- Guides a strong compression spring from inside and passes its force to a swinging crank pin.
- Datum: the pin's centre, with the strut's line toward a fixed anchor. Pin 12 mm; anchor 11.7 mm.
- Between pin and anchor the distance changes from 150 to 166 mm as the crank swings.
- The spring is 22 mm inside and 35 outside. Its near end sits 32 mm from the pin, its far end on a matching guide, 3 mm thick, that starts at the anchor and lies flat beside this part.
- Both guides share a gap of 6.6 mm between the crank's cheeks.
- Force 790 to 2,180 N, always pressing toward the pin.
- Some thousands of strokes, lightly greased.
- Yearly need: 600.

Two flat guides side by side fill the 6.6 mm gap, so this one is 3 mm thick. It is laser cut from 16MnCr5 and case hardened.

The hardening is for the pin end. There 2,180 N bears on a 3 mm edge. A saddle of 8 mm radius on a pin of 6 gives a contact pressure of about 1,050 MPa, which soft steel wouldn't stand. The saddle can be open, because the spring never presses with less than 790 N.

Shoulders 34 mm wide, at 32 mm from the pin, seat the spring. Beyond them the blade is 20.4 mm wide. Together with its neighbour it measures 21.3 mm across the corners, so it slides inside the 22 mm bore and keeps the spring from buckling.

The far end is a fork, 13.2 mm wide, that straddles the anchor. Its slot ends almost 3 mm short of the anchor at dead centre, and its prongs still reach past the anchor's centre at 166 mm.

The model, in CadQuery:

```python
"""Upper strut."""

from math import cos, dist, radians, sin
import cadquery as cq

CRANK_SWING = 66
STRUT_T = 3
PIN_D = 12
CRANK_R = 55
ANCHOR_R = 205
CRANK_ON = 153
CRANK_OFF = CRANK_ON + CRANK_SWING
SEAT, SADDLE_W = 32, 16


def polar(radius, angle):
    return -radius * sin(radians(angle)), radius * cos(radians(angle))


OFF_PIN_AT = polar(CRANK_R, CRANK_OFF)
ANCHOR_AT = (0, -ANCHOR_R)
MAIN_STRUT = dict(pin=PIN_D, width=20.4, shoulder=17, seat=SEAT, near=ANCHOR_R - CRANK_R, far=dist(OFF_PIN_AT, ANCHOR_AT))


def slot(middle, end, width):
    """An upright slot through the strut, from its middle and the centre of one end."""
    length = 2 * abs(end - middle) + width
    return cq.Workplane("YZ").center(0, middle).slot2D(length, width, 90).extrude(STRUT_T)


def make_strut(pin, width, shoulder, seat, near, far):
    """Two lie head to tail in a spring: each bears on one pin, and its fork slides on the other, from near to far."""
    side = [(pin + 1, -pin - 2), (pin + 1, seat - 14), (shoulder, seat - 8), (shoulder, seat), (width / 2, seat), (width / 2, far + pin / 2 + 1)]
    return (
        cq.Workplane("YZ")
        .polyline(side + [(-y, z) for y, z in reversed(side)])
        .close()
        .extrude(STRUT_T)
        .edges("|X")
        .fillet(0.8)
        .cut(slot(far, near - 2, 1.1 * pin))
    )


strut = make_strut(**MAIN_STRUT).cut(slot(-14, (PIN_D - SADDLE_W) / 2, SADDLE_W))

result = strut
```
